- Carries the induced current in the rotor of a two-pole, 100 W induction motor, and passes its torque to the rotor core: 0.34 N·m running, 1.7 N·m starting, up to 3,400 rpm.
- Datum: the core's lower face, on the axis. The core is 53.4 mm across and 35 mm long.
- It has 18 closed slots, twisted 15° from end to end. Each widens from 1.8 mm at 15.5 mm radius to 4.6 mm at 23.5 mm radius, with a half-round at both ends.
- Shaft: a 20 mm collar below the core, 14.5 mm above it.
- The fixed winding stays outside 29.2 mm radius. Bearing housings begin 27 mm below the core and 18 mm above it.
- The rotor must be balanced after assembly.
- Yearly need: 12,000.

Twisted, closed slots cannot take loose bars, so the cage is die cast straight through the core in aluminium A380. Filling each slot gives 18 bars of 35 mm²: 8 × (1.8 + 4.6)/2 plus the two half-rounds.

An end ring joins the bars at each face. In a two-pole cage with 18 bars the ring carries 1/(2 sin 10°) = 2.9 times a bar's current. A ring from 11 to 26 mm radius and 8 mm high has about 115 mm², 3.3 times a bar, so it runs no hotter than they do.

The inner radius clears the shaft's collar by 1 mm. The outer one covers the slots, which end at 25.8 mm, and stays 3.2 mm inside the winding. The rings have 4° of draft and rounded outer edges to leave the die, and enough metal to drill for balance.

The part in CadQuery (millimetres):

```python
"""Rotor cage."""

from math import radians, tan
import cadquery as cq

STACK_H = 35
BARS, BAR_R, BAR_W, SKEW, RING_R, RING_H = 18, (15.5, 23.5), (1.8, 4.6), 15, (11, 26), 8  # deep bars between parallel teeth


def lean(length, angle):
    return length * tan(radians(angle))


def rotor_bar():
    (foot, head), (narrow, wide) = BAR_R, (w / 2 for w in BAR_W)
    return (
        cq.Workplane("XY")
        .moveTo(head, -wide)
        .threePointArc((head + wide, 0), (head, wide))
        .lineTo(foot, narrow)
        .threePointArc((foot - narrow, 0), (foot, -narrow))
        .close()
        .twistExtrude(STACK_H, SKEW)
    )


def cage_rings():
    draft = lean(RING_H, 4)
    top = STACK_H + RING_H
    ring = (
        cq.Workplane("XZ")
        .polyline([(RING_R[0], STACK_H), (RING_R[1], STACK_H), (RING_R[1] - draft, top), (RING_R[0] + draft, top)])
        .close()
        .revolve(360, (0, 0, 0), (0, 1, 0))
        .faces(">Z")
        .edges()
        .fillet(1)
    )
    return ring.union(ring.mirror("XY", (0, 0, STACK_H / 2)))


part = cage_rings()
bar = rotor_bar()
for k in range(BARS):
    part = part.union(bar.rotate((0, 0, 0), (0, 0, 1), 360 / BARS * k))

result = part
```
